To tension a mower's track, its rear idler is pushed back along a beam. We need the piece that links the idler's M20 axle bolt to the pushing lug. The wheel is 160 mm across, with a hub 50 mm wide; spacing bushes beside the hub will be cut to suit. The beam's inner faces are 85.5 mm apart, 1 mm of it for a shim, and its top plate's underside is 29 mm above the axle. The lug is joined to the piece's back, with its wheel-side face 92 mm ahead of the axle, and the jack screw pushes it 54 mm above axle height. With both strands of the track pulling at the drive's peak, the push reaches 2.7 kN. Mud gets everywhere. The yearly number is 800.

The wheel has to be pushed evenly from both sides, so a U-shaped strap goes round it. Flat bar of 40 × 8 mm in S235, bent twice to an inside radius of 12 mm and drilled, needs no seams and can take the lug's weld. It is 84.5 mm wide outside, which leaves 1 mm for the shim, and the beam's faces guide it.

The back's outer face lies 92 mm from the axle, against the lug's face. That leaves 4 mm between its inner face and the wheel. The legs run 22 mm past the axle, round 22 mm holes for the M20 bolt.

The push acts 54 mm above the axle, so it also bends the legs: 2,700 × 54 = 146 N m. Standing on edge, the two legs have 3,560 mm³ at the holes. That gives 41 MPa, plus 9 MPa of direct compression. The bar's height still leaves 9 mm under the beam's top.

The back sets the bar's thickness. The same moment reaches the legs by twisting it, 73 N m to each side. In a section of 38.1 × 4.76 mm that would make 275 MPa of shear, and S235 yields at about 136 MPa. In 40 × 8 mm the twist gives 98 MPa, and the push bends the back between the legs with at most 121 MPa: together 208 MPa, against a yield of 235 MPa. The bushes beside the hub are 9.2 mm long.

The model, in CadQuery:

```python
"""Rear fork."""

import cadquery as cq

PLATE = 4.76
CLEAR = {3: 3.4, 4: 4.5, 5: 5.5, 6: 6.6, 8: 9, 12: 13.5, 20: 22}  # holes for screws
TRACK_X = 415
AXLE_Y = 297
BEAM_X = 462
FORK_W, FORK_H, FORK_T, FORK_BEND, FORK_NOSE = 2 * (BEAM_X - TRACK_X - PLATE), 40, 8, 16, 22  # the bend is measured to the middle of the bar; its back is twisted
REAR_LUG_Y = 205
REAR_REACH = AXLE_Y - REAR_LUG_Y


def block(width, length, r):
    """A block from the fork's nose backwards, with its two back corners rounded."""
    return (
        cq.Workplane("XY", origin=(0, -FORK_NOSE, 0))
        .box(width, length, FORK_H, centered=(True, False, True))
        .edges("|Z and >Y")
        .fillet(r)
    )


reach = REAR_REACH

length = FORK_NOSE + reach
strap = (
    block(FORK_W, length, FORK_BEND + FORK_T / 2)
    .cut(block(FORK_W - 2 * FORK_T, length - FORK_T, FORK_BEND - FORK_T / 2))
    .cut(cq.Workplane("YZ").circle(CLEAR[20] / 2).extrude(FORK_W, both=True))
)

result = strap
```
